The rotor of a peristaltic pump: it carries four rollers round a U-shaped track and squeezes a silicone tube, 3 mm outside and 1 mm bore, against it.

Datum: the shaft's axis and the motor's face. The track's radius is 14.6 mm; its floor is at 6 mm, and a removable cover, with a 15 mm hole in the middle, begins at 20 mm. The tube's centre is at 13 mm. The rollers are 8 mm across and 6.6 mm long and turn on 3 mm steel pins, 12 mm long. They should leave 1.6 mm for the flattened tube. The shaft is 5 mm, 24 mm long, with a 0.5 mm flat on its last 15 mm.

It runs at up to 120 rpm with 0.12 N m, 0.19 N m at peak. The tube must not wander off the rollers, yet staff change it without taking the rotor out. Some dripping is likely. Plan for 200 a year.

Pinch and roller size settle the pin circle: 14.6 - 1.6 - 4 = 9 mm radius. The rest is a spool, turned and reamed from 6061-T6 in one set-up so that it runs true on the shaft.

Two cheeks, each 2.5 mm thick, stand 7 mm apart and leave the rollers 0.4 mm of end play. The pins are pressed through both cheeks, whose holes are reamed together. At 28.4 mm across, the cheeks reach within 0.4 mm of the track, so the 3 mm tube cannot slip out sideways.

For a new tube, the outer cheek has one round notch, 8 mm across. The tube is laid in there, and one turn winds it under the rollers.

The core is 9 mm, clear of the rollers by 0.5 mm. A 13 mm hub passes the cover's hole and holds an M3 set screw on the shaft's flat, within reach once the cover is off.

The part in CadQuery (millimetres):

```python
"""Pump spool. Its cheeks reach almost to the track and keep the tube on the rollers; a new tube is laid in the notch and wound in by one turn.

Origin: on the shaft's axis, in the spool's end towards the motor, 7 mm from the motor's face; z points away from the motor.
"""

import cadquery as cq

SHAFT_D = 5
ROLLERS = 4
ROLLER_R = 9
PIN_D = 3
PIN_L = 12
SPOOL_D = 28.4
SPOOL_CHEEK = 2.5
SPOOL_CORE = 9
SPOOL_HUB_D = 13
SPOOL_HUB = 6
NOTCH_W = 8
NOTCH_R = 13.5
LEAD_IN = 0.3
PIN_SEAT = PIN_D - 0.03
SPOOL_BORE = SHAFT_D + 0.02

inner = PIN_L - SPOOL_CHEEK

spool = (
    cq.Workplane("XY")
    .circle(SPOOL_D / 2).extrude(SPOOL_CHEEK)
    .edges("<Z").chamfer(LEAD_IN)
    .faces(">Z").workplane(origin=(0, 0, 0))
    .circle(SPOOL_CORE / 2).extrude(inner - SPOOL_CHEEK)
    .faces(">Z").workplane(origin=(0, 0, 0))
    .circle(SPOOL_D / 2).extrude(SPOOL_CHEEK)
    .edges(">Z").chamfer(LEAD_IN)
    .faces(">Z").workplane(origin=(0, 0, 0))
    .circle(SPOOL_HUB_D / 2).extrude(SPOOL_HUB)
    .edges(">Z").chamfer(LEAD_IN)
    .faces(">Z").workplane(origin=(0, 0, 0))
    .hole(SPOOL_BORE)
)

result = (
    spool
    .copyWorkplane(cq.Workplane("XY", origin=(0, 0, PIN_L)))
    .polarArray(ROLLER_R, 45, 360, ROLLERS).hole(PIN_SEAT, PIN_L)
    .pushPoints([(0, -NOTCH_R)]).hole(NOTCH_W, SPOOL_CHEEK)
    .copyWorkplane(cq.Workplane("ZX", origin=(0, SPOOL_HUB_D / 2, PIN_L + SPOOL_HUB / 2)))
    .pushPoints([(0, 0)]).hole(3, SPOOL_HUB_D / 2)
)
```
